- Wall of a robot's round base, between a floor ring and a deck; 120 a year.
- Heights count from its lower edge, angles from the robot's right, with the back at 90°.
- The deck is a 912 mm disc that rests on the upper edge, 386 mm up.
- Inside, six 8 mm ribs stand against the wall at 0°, 60° and so on.
- A 180 mm square motor, its axis 195 mm up, must come out sideways. Its path crosses the wall at 35°, about 20° off square.
- Hands must reach grease points under the deck at 30° and 150°, on a radius of 330 mm.
- A connector frame, 170 wide and 200 high, is let in at 90°, its middle 195 mm up.
- It carries 6.5 kN·m of overturning moment and 4 kN·m of torque. Both service openings get removable covers.

A plain cylinder suits a moment that comes from every side. At 920 mm outside and 8 mm thick, 6.5 kN·m gives only about 1 MPa in the full wall, so it can lose a quarter of its circumference to openings. The 8 mm is there for the welds and for the covers' M6 threads, which are cut straight into it.

The deck is 4 mm smaller in radius than the wall, which leaves a ledge for its weld.

The two service openings are centred at 34° and 146°, each 34° wide and 240 mm high. That is 264 mm across the chord, while the motor, leaving at a slant, needs about 192. They fall between the ribs, and the front stays whole. The frame's opening has 0.2 mm of gap above and below for welding; at the frame's straight sides the gap grows from 0.2 mm at the wall's inside to 1.7 mm outside.

The blank is laser-cut flat with its openings, rolled and closed with one seam. The cut-outs stay in on short tabs until then, because the wall would kink at open windows. The cover threads are tapped on the round, and the openings' edges are broken by hand.

The model, in build123d:

```python
"""Drum."""

import math
from build123d import *

def sin(angle):
    return math.sin(math.radians(angle))


def cos(angle):
    return math.cos(math.radians(angle))


def polar(radius, angle, centre=(0, 0)):
    return centre[0] + radius * cos(angle), centre[1] + radius * sin(angle)


def both(size):
    return -size, size


def row(count, pitch, middle=0):
    return [middle + (k - (count - 1) / 2) * pitch for k in range(count)]


def radial(angles, heights, radius):
    return [Rot(0, 0, a) * Location((radius, 0, z), (0, 90, 0)) for a in angles for z in heights]


RIM_BREAK = 0.4  # chamfer on the upper edge's outside, ground by hand; the openings' edges, which hands meet, get the same but are drawn sharp
WELD_GAP = 0.2  # round a piece that is welded into a cut-out
WALL_T = 8
FLOOR_T = 15
DRUM_D = 920
DRUM_H = 386
DRUM_IN = DRUM_D / 2 - WALL_T
MID_Z = 210  # height of the motor's axis and the openings' middles above the floor; the floor ring under the wall takes FLOOR_T of it
HATCH_ANGLES = (34, 146)
HATCH_HALF = 17
HATCH_H = 240
HATCH_LAP = 2
HATCH_SCREW_ANGLES, HATCH_SCREW_ROWS = both(HATCH_HALF + HATCH_LAP), row(3, 100)
FRAME_W = 170
FRAME_H = 200
FRAME_HALF = math.degrees(math.asin((FRAME_W / 2 + WELD_GAP) / DRUM_IN))
UP, DOWN = (Align.CENTER, Align.CENTER, Align.MIN), (Align.CENTER, Align.CENTER, Align.MAX)


def outline(*corners, mode=Mode.ADD):
    """A polygon in the sketch; a corner's third number is its radius."""
    face = Face(Wire.make_polygon([c[:2] for c in corners]))
    for x, y, radius in (c for c in corners if len(c) == 3):
        face = face.fillet_2d(radius, face.vertices().sort_by_distance((x, y, 0))[:1])
    add(face, mode=mode)


def sector(r0, r1, z0, z1, middle, half, mode=Mode.ADD):
    with BuildSketch(Plane((0, 0, 0), polar(1, middle - half), polar(1, middle - half - 90))) as section:
        outline((r0, z0), (r1, z0), (r1, z1), (r0, z1))
    revolve(section.sketch, Axis.Z, 2 * half, mode=mode)


def disc(d, z0, z1, at=(0, 0), mode=Mode.ADD):
    with Locations((*at, z0)):
        Cylinder(d / 2, z1 - z0, align=UP, mode=mode)


def holes(places, d, depth):
    with Locations(*places):
        Cylinder(d / 2, depth, align=DOWN, mode=Mode.SUBTRACT)


def break_rim(face, windows=False):
    """Chamfers a face's outline, and its windows if asked; round holes are left."""
    wires = [face.outer_wire(), *[wire for wire in face.inner_wires() if windows and len(wire.edges()) > 1]]
    chamfer([edge for wire in wires for edge in wire.edges()], RIM_BREAK)


middle = MID_Z - FLOOR_T
with BuildPart() as drum:
    disc(DRUM_D, 0, DRUM_H)
    disc(2 * DRUM_IN, 0, DRUM_H, mode=Mode.SUBTRACT)
    break_rim(drum.faces().sort_by(Axis.Z)[-1])
    sector(DRUM_IN - 1, DRUM_D, *row(2, FRAME_H + 2 * WELD_GAP, middle), 90, FRAME_HALF, Mode.SUBTRACT)
    for angle in HATCH_ANGLES:
        sector(DRUM_IN - 1, DRUM_D, middle - HATCH_H / 2, middle + HATCH_H / 2, angle, HATCH_HALF, Mode.SUBTRACT)
        holes(radial([angle + a for a in HATCH_SCREW_ANGLES], [middle + z for z in HATCH_SCREW_ROWS], DRUM_D / 2), 6, 2 * WALL_T)

result = drum.part
```
